- Needed: 3,000 a year, one per instrument.
- It brings the light of a status lamp on a circuit board to a window in the instrument's front.
- Datum: centre of the window, in the front face.
- Window: 10.34 wide, 3 high; the part is held by a press fit there.
- Lamp: 345 behind the front, on a board whose face lies 50.4 below the datum, shining up.
- On the way down there is a steel plate, 9 to 10 below the datum, with a hole 11 × 4.6 centred over the lamp.
- Above, the cover's roof is 4.5 over the datum.
- Indoors, no load but its own weight.

The light must travel 345 mm forwards and turn once by 90°. Clear acrylic, moulded in a polished tool, does both in one piece.

The bar is 10.4 × 3 mm, so it fills the window and grips it by 0.06 mm in width. At the rear a leg drops to 46 mm below the datum, 4.4 mm above the board. It starts 10.4 × 4 mm and tapers by 1° a side for the mould, so it passes the plate's hole.

A 2.5 mm chamfer on the top rear corner is the mirror. Light meets it at 45°, beyond acrylic's critical angle of about 42°, so it needs no coating.

The weak point is support. Held only at the front, the bar would sag more than 10 mm at its end under its own weight and the leg's (wL⁴/8EI + PL³/3EI), more than the gap under the leg. The leg would then come down on lamp or board. So the bar has a peg on its underside, 3 × 3 mm and 7.5 mm long, 8 mm ahead of the leg's middle, which stands on the steel plate, 4.2 mm from the hole. The peg is narrower than the bar because light that strays into it is lost. Carried at both ends, the bar sags by less than 1 mm (5wL⁴/384EI).

CAD program (CadQuery, mm):

```python
"""Light pipe."""

import cadquery as cq

DRAFT = 1
STATUS_Z = 193
STATUS_W = 10.4
STATUS_H = 3
STATUS_LED_Y = 345
BOARD_Z = 141
CEILING = 183  # underside of the steel plate
SHEET = 1  # its thickness


def leg(w, h, y, end):
    """A drafted leg from the bar's underside down to the height end; it narrows on its way."""
    start = -STATUS_H / 2
    return cq.Workplane("XY", origin=(0, y, start)).rect(w, h).extrude(end - start, taper=DRAFT)


def make_light_pipe():
    """Carries the status lamp's light from the main board to the top cover's front."""
    bar = (
        cq.Workplane("XY", origin=(0, 0.3, 0))
        .box(STATUS_W, STATUS_LED_Y + 2 - 0.3, STATUS_H, centered=(True, False, True))
        .edges(">Y and >Z")
        .chamfer(2.5)  # mirror face
    )
    return (
        bar
        .union(leg(STATUS_W, 4, STATUS_LED_Y, BOARD_Z + 6 - STATUS_Z))
        .union(leg(3, 3, STATUS_LED_Y - 8, CEILING + SHEET - STATUS_Z))  # peg that stands on the steel plate
    )


result = make_light_pipe()
```
